In the plug half of a solar connector, this piece takes current from the cable to a ring of spring leaves that grips the mating pin. Its datum, x = 0, is the housing's rear collar face, with x positive towards the mate.

- Cable: 4 mm² of strands, 2.5 mm across; the jacket ends at x = −3.
- Housing: bore 5.6 mm at its narrowest; stop at x = 34.3 with a 4.2 mm hole.
- Fitted from the rear through six spring tangs, which end at x = 8.5 and close to 4.6 mm across. They must then stop it from backing out.
- Spring band: ten-sided, 4.65 mm over its corners when free, 7.8 mm long, rear end at x = 25.6. It must stay in for good.
- Mating pin: 4.0 mm, its tip reaching x = 26.2.
- 30 A, copper at up to 105 °C.
- 500,000 a year.

The spring is a separate piece, so the contact itself can be plain copper. At half a million a year I cold form it from wire and tin it; turning it from bar would throw away over a third of the copper.

The body is 5.4 mm across, 0.2 mm free in the bore, and ends 0.2 mm short of the stop. Behind it the shank drops to 4.6 mm at x = 8.7, and the tangs close behind that shoulder.

The front is hollowed 12 mm deep at 4.2 mm, which clears the pin's tip. It opens to 4.6 mm for the band, leaving a 0.4 mm wall, or 6.3 mm² of copper against the cable's 4. The band rests on the step behind it, and the rim is rolled in to 4.2 mm in front to keep it there.

The crimp barrel has a 3 mm hole, 8.5 mm deep, and no seam. A hexagon crimp, 3.9 mm across flats and 6 mm long, presses the strands to 2.1 mm.

CAD program (build123d, mm):

```python
"""Socket contact. Its rim is rolled in over the contact band."""

from build123d import *

CATCH_X = 8.7
SHOULDER_X = 13
NOSE_L = 22.5
NOSE_TIP = SHOULDER_X + NOSE_L
ENTRY_D = 4.2
LIP_L = 1.2
CONTACT_D, CONTACT_EDGE, END_PLAY = 5.4, 0.3, 0.2
SOCKET_TIP = NOSE_TIP - LIP_L - END_PLAY  # PV female
SOCKET_DEEP, BAND_ROOM_D, BAND_ROOM_L, RIM_L = 12, 4.6, 8.5, 0.5
SHANK_D = 4.6
SHANK_X = -2.5
WIRE_HOLE_D = 3
WIRE_HOLE_L = 8.5
CRIMP_X, CRIMP_L, CRIMP_AF, CRIMPED_D = -1.5, 6, 3.9, 2.1  # a hexagon die presses the strands solid, to 88% of their section
BAND_X = SOCKET_TIP - BAND_ROOM_L


def half_section(*steps):
    """Half the section of a round body along x, from (x, diameter) steps."""
    with BuildSketch() as section:
        Polygon((steps[0][0], 0), *[(x, d / 2) for x, d in steps], (steps[-1][0], 0), align=None)
    return section.sketch


def shank():
    """The outside of a contact, from the rear of its crimp barrel to its shoulder."""
    return [(SHANK_X, SHANK_D), (CATCH_X, SHANK_D), (CATCH_X, CONTACT_D)]


def wire_hole():
    return [(SHANK_X, WIRE_HOLE_D + 2 * CONTACT_EDGE), (SHANK_X + CONTACT_EDGE, WIRE_HOLE_D), (SHANK_X + WIRE_HOLE_L, WIRE_HOLE_D)]


def socket_hollow():
    """From its floor to the step behind the band."""
    return [(SOCKET_TIP - SOCKET_DEEP, ENTRY_D), (BAND_X, ENTRY_D), (BAND_X, BAND_ROOM_D)]


def contact(*front):
    """A solid contact whose seamless barrel is crimped to a hexagon on the core."""
    with BuildPart() as body:
        revolve(half_section(*shank(), *front), Axis.X)
        revolve(half_section(*wire_hole()), Axis.X, mode=Mode.SUBTRACT)
        revolve(half_section((CRIMP_X, CONTACT_D), (CRIMP_X + CRIMP_L, CONTACT_D)), Axis.X, mode=Mode.SUBTRACT)
        with BuildSketch(Plane.YZ.offset(CRIMP_X)):
            RegularPolygon(CRIMP_AF / 2, 6, major_radius=False)
            Circle(CRIMPED_D / 2, mode=Mode.SUBTRACT)
        extrude(amount=CRIMP_L)
    return body.part


rim = SOCKET_TIP - RIM_L
with BuildPart() as socket:
    add(contact((SOCKET_TIP - CONTACT_EDGE, CONTACT_D), (SOCKET_TIP, CONTACT_D - 2 * CONTACT_EDGE)))
    revolve(half_section(*socket_hollow(), (rim, BAND_ROOM_D), (rim, ENTRY_D), (SOCKET_TIP, ENTRY_D)), Axis.X, mode=Mode.SUBTRACT)

result = socket.part
```
